A servo is bolted to a 6 mm plate through slots, and slides 2 mm each way to tighten its belt. Its flange has plain holes, so the four M5 x 20 screws need threads on the plate's far side, where a belt guard leaves no room for a spanner.

Requirements for the piece that provides them, with zero on the servo's axis:

- Screws at (±24.75, ±24.75). They pass 8 mm of flange and 6 mm of plate.
- The slots run along x, 5.5 mm high and 9.5 mm long.
- Between them the plate is open for the servo's pilot, 50.1 mm high and 54.1 mm long, with round ends. At the narrowest, 4.5 mm of plate is left between this opening and each slot.
- The guard's inner faces are at y ±30.5, and its end wall at x -33.5.
- A pulley hub of 12 mm radius turns at the centre. The belt passes 11.5 mm above the plate.
- Each screw is tightened to about 4 kN.
- Two pieces per machine, 80 a year.

Loose nuts would turn and drop behind the guard. A bar that joins two screws cannot turn, and it slides along with the servo. One bar serves each pair of screws at the same x.

It is sawn from 10 x 5 mm flat steel, tapped in a jig and blackened. At 58 mm long it leaves 1.5 mm to the guard at each end. With the servo pushed fully outward, the 10 mm width still clears the end wall by 1.75 mm. The bar crosses each slot and bears on the plate on both sides of it, though only by 1.5 mm at its ends.

The 5 mm thickness gives one diameter of thread. At 4 kN the thread shears with about 4,000 / (π x 5 x 5 x 0.75) = 68 MPa, which S235 takes. The screw tips stand out 1 mm, still 5.5 mm short of the belt.

CAD program (build123d, mm):

```python
"""Nut bar. Takes two of the servo's screws, and slides with them behind the motor plate's slots.

Its origin is the middle of the face that bears on the plate, 24.75 mm along x from the servo's axis."""

import math
from build123d import *

SERVO_PCD = 70
NUT_BAR = (10, 58, 5)
UP, DOWN = (Align.CENTER, Align.CENTER, Align.MIN), (Align.CENTER, Align.CENTER, Align.MAX)


def on_top(z, *points):
    return [Pos(x, y, z) for x, y in points]


def circle(pcd, count, start=0):
    turns = [math.radians(start + 360 * k / count) for k in range(count)]
    return [(pcd / 2 * math.cos(a), pcd / 2 * math.sin(a)) for a in turns]


def drilled(places, d, depth):
    with Locations(*places):
        Cylinder(d / 2, depth, align=DOWN, mode=Mode.SUBTRACT)


SERVO_HOLES = circle(SERVO_PCD, 4, 45)

with BuildPart() as bar:
    Box(*NUT_BAR, align=UP)
    drilled(on_top(NUT_BAR[2], *[(0, y) for _, y in SERVO_HOLES[1:3]]), 5, NUT_BAR[2])

result = bar.part
```
